A 1 kg camera gimbal must come off its mount by hand with a quarter turn of this ring. Heights count upward from the mount's lower rim. The mount is 50 mm round; two opposite lugs, 6 mm wide and 2 mm proud, sit on it from 4.6 to 8 mm. The upper face of each lug starts with a ramp, 2.2 mm long and 0.55 mm high, that draws the ring up. A sprung 5 mm button comes out at 7 mm, 45 degrees from a lug. Under the rim lies the gimbal's 3 mm flange, also 50 mm across, and below that an O-ring of 1.5 mm cord round the gimbal's 46 mm body. A plate 15 mm above the rim limits the height. The gimbal's electrical contacts lie inside the mount, whose wall has a key slot, 2.3 mm high, at the rim. Jolts reach 3 g, rain is usual, and 10,000 are made a year.

Lugs, lip and grip in one piece call for a moulding. The squeezed O-ring loads the ring with about 150 N, roughly 1 N per mm on 149 mm, and so presses the flange against the rim. The gimbal's 30 N at 3 g only relieve the rim and add next to nothing to the ring's load. Even if one lug took all 150 N, about 5 mm from the end of its window, the band above, 5.4 mm high and 3.7 mm thick, would see 42 MPa. Moist PA6-GF30 stands about 100 MPa.

The ring is 58 mm across and 20.5 mm long. It slides up over the mount, and two grooves let the lugs into windows in which they travel a quarter turn. The windows are open to the outside, so the user sees whether the lugs are home, and two slides in the mould can form them. At the bottom a 2.8 mm lip with a 46.3 mm bore squeezes the O-ring to 1.2 mm against the flange, which takes up the end play.

The solid wall between the windows has a 5.2 mm hole for the button, drilled in a jig. A 9.5 mm dish round it lets a fingertip press the button in. The upper band stays plain for the windows, and twenty ribs below give grip.

Rain comes in by the windows, and the O-ring shuts the bottom. Without drains, water would stand up to 3.8 mm above the rim and run through the key slot to the contacts. Two 3 mm holes, centred 2.5 mm below the rim, let it out. Centred 1.5 mm below the rim, they would face only the flange's edge, 0.1 mm away; 1 mm lower they open into the space round the O-ring, where the water gathers from all sides, and their lowest point is 4 mm below the rim. They lie one under the middle of each window, where they fall between ribs and the same slides can form them.

CAD program (build123d, mm):

```python
"""Twist ring. x runs down from its mouth, the upper end, which lies 13.5 mm above the mount's lower rim.

MOUNT_RIM and TWIST_RING_TOP are heights above the centre of the gimbal's camera ball.
"""

import math
from build123d import *

LUG_FROM, LUG_TO, LUG_HEIGHT, LUG_HALF, TWIST = 5.5, 8.9, 2, 3, 90  # bayonet lugs, from the mouth of their ring
RING_PLAY = 0.1
RING_DRAFT = 0.65
SQUEEZED = 1.2
LIP = 2.8
CATCH_HOLE = 5.2
TWIST_CATCH = 6.5
TWIST_DISH = 9.5
DRAIN_D, DRAIN_DROP = 3, 2.5  # drop: from the mount's rim down to the drains' centres
MOUNT_D = 50
MOUNT_RIM = 112
TWIST_RING_D = 58
TWIST_RING_TOP = 125.5
YAW_D = 46
YAW_FLANGE = 3
CUT = Mode.SUBTRACT
X_UP, Y_UP = Rot(0, 90, 0), Rot(-90, 0, 0)  # lay a feature's z along x or y


def slope(degrees):
    return math.tan(math.radians(degrees))


def oblong(x0, x1, y0, y1, r=0.0):
    return [(x1, y1, r), (x0, y1, r), (x0, y0, r), (x1, y0, r)]


def outline(corners, z=0.0, inset=0.0):
    """The wire at height z round anticlockwise corners (x, y, radius), drawn in by inset."""
    spots, bends = [Vector(x, y, z) for x, y, _ in corners], []
    for k, spot in enumerate(spots):
        a, b = (spot - spots[k - 1]).normalized(), (spots[(k + 1) % len(spots)] - spot).normalized()
        turn, inward = math.atan2(a.cross(b).Z, a.dot(b)), Vector(-a.Y - b.Y, a.X + b.X).normalized()
        spot += inward * (inset / math.cos(turn / 2))
        r = corners[k][2] and max(corners[k][2] - (inset if turn > 0 else -inset), 0.3)
        run, sag = r * math.tan(abs(turn) / 2), math.copysign(r / math.cos(turn / 2) - r, turn)
        bends.append((spot - a * run, spot + inward * sag, spot + b * run) if r else (spot,))
    edges = []
    for bend, following in zip(bends, bends[1:] + bends[:1]):
        if len(bend) > 1:
            edges.append(Edge.make_three_point_arc(*bend))
        edges.append(Edge.make_line(bend[-1], following[0]))
    return Wire(edges)


def stack(corners, *levels):
    """A solid through one outline at levels (z, inset): drafted walls and chamfers. A level may bring its own corners."""
    return Solid.make_loft([outline(level[2] if len(level) > 2 else corners, level[0], level[1]) for level in levels], ruled=True)


def drafted(corners, z0, z1, draft=1.0):
    """An extrusion from z0 that narrows toward z1."""
    if not draft:
        return Solid.extrude(Face(outline(corners, z0)), (0, 0, z1 - z0))
    return stack(corners, (z0, 0), (z1, abs(z1 - z0) * slope(draft)))


def turned(*profile):
    """A solid of revolution about z through (radius, z)."""
    return Solid.revolve(Face(Wire.make_polygon([(r, 0, z) for r, z in profile])), 360, Axis.Z)


def peg(d, z0, z1, draft=0.0):
    """A pin or boss along z, d across at z0, that narrows toward z1."""
    return turned((0, z0), (d / 2, z0), (d / 2 - abs(z1 - z0) * slope(draft), z1), (0, z1))


def window_half(d):
    return (d / 2 + LUG_HEIGHT + LUG_HALF) * math.sin(math.radians(TWIST / 2)) + 0.05


def lock_window(d):
    """The slot in which a lug travels a quarter turn, open to the outside, where it shows the lock's state."""
    start = LUG_FROM - 0.02 + d / 6 * slope(RING_DRAFT)  # the drafted face bears on the lug at the end of its travel
    return stack(oblong(start, LUG_TO + 0.6, -window_half(d), window_half(d)), (d / 8, 0), (d / 2 + 12, -(3 * d / 8 + 12) * slope(RING_DRAFT)))


def lock_bore(d, seat, lip_bore):
    r = d / 2 + RING_PLAY
    mouth = r + seat * slope(RING_DRAFT)
    return X_UP * turned((0, -0.5), (mouth + 1, -0.5), (mouth, 0.5), (r, seat), (lip_bore / 2, seat), (lip_bore / 2, seat + LIP), (0, seat + LIP))


def lock_entry(d):
    """The two grooves by which the lugs reach their windows."""
    reach = d / 2 + LUG_HEIGHT + 0.3
    return Rot(-TWIST / 2, 0, 0) * X_UP * drafted(oblong(-reach, reach, -LUG_HALF - 0.35, LUG_HALF + 0.35), -1, LUG_FROM + 0.5, 1)


def grip(outside, end, lip_bore, ribs):
    """The outside of a ring that is turned by hand, along x from its mouth: a plain band, then ribs."""
    big, band = outside / 2, LUG_TO + 2.6
    rib = X_UP * stack(oblong(big - 2.8, big - 0.25, -1.3, 1.3, 0.5), (band - 1, 0), (end - 5, (end - band) * slope(0.7)))
    return [X_UP * turned((0, 0), (big, 0), (big - 0.15, band), (big - 1.4, band + 1), (big - 1.8, end - 3), (lip_bore / 2 + 1.4, end), (0, end)),
            *[Rot(360 / ribs * (k + 0.5), 0, 0) * rib for k in range(ribs)]]


def lock_ring(d, seat, lip_bore, outside, ribs):
    """A bayonet ring along x from its mouth: it slides over a round of diameter d, and its lip bears on an O-ring at seat."""
    with BuildPart() as part:
        add(grip(outside, seat + LIP, lip_bore, ribs))
        add([lock_bore(d, seat, lip_bore), lock_entry(d)], mode=CUT)
        add([lock_window(d), Rot(180, 0, 0) * lock_window(d)], mode=CUT)
    return part.part


def catch_hole(x):
    """For a snap button, along y of the ring."""
    return Pos(x, 0) * Y_UP * peg(CATCH_HOLE, 0, TWIST_RING_D)


TWIST_SEAT = TWIST_RING_TOP - MOUNT_RIM + YAW_FLANGE + SQUEEZED
TWIST_BORE = (MOUNT_D, TWIST_SEAT, YAW_D + 0.3)


def twist_ring_moulding():
    return lock_ring(*TWIST_BORE, TWIST_RING_D, 20)


with BuildPart() as part:
    add(twist_ring_moulding())
    add(catch_hole(TWIST_CATCH), mode=CUT)
    add(Pos(TWIST_CATCH, TWIST_RING_D / 2) * Y_UP * peg(TWIST_DISH, 0, -3, 45), mode=CUT)  # a dish for the finger
    drain = Pos(TWIST_RING_TOP - MOUNT_RIM + DRAIN_DROP, 0) * peg(DRAIN_D, MOUNT_D / 2 - 1, TWIST_RING_D / 2 + 1, -1)
    add([drain, Rot(180, 0, 0) * drain], mode=CUT)  # one under each window, from the space round the O-ring

result = part.part
```
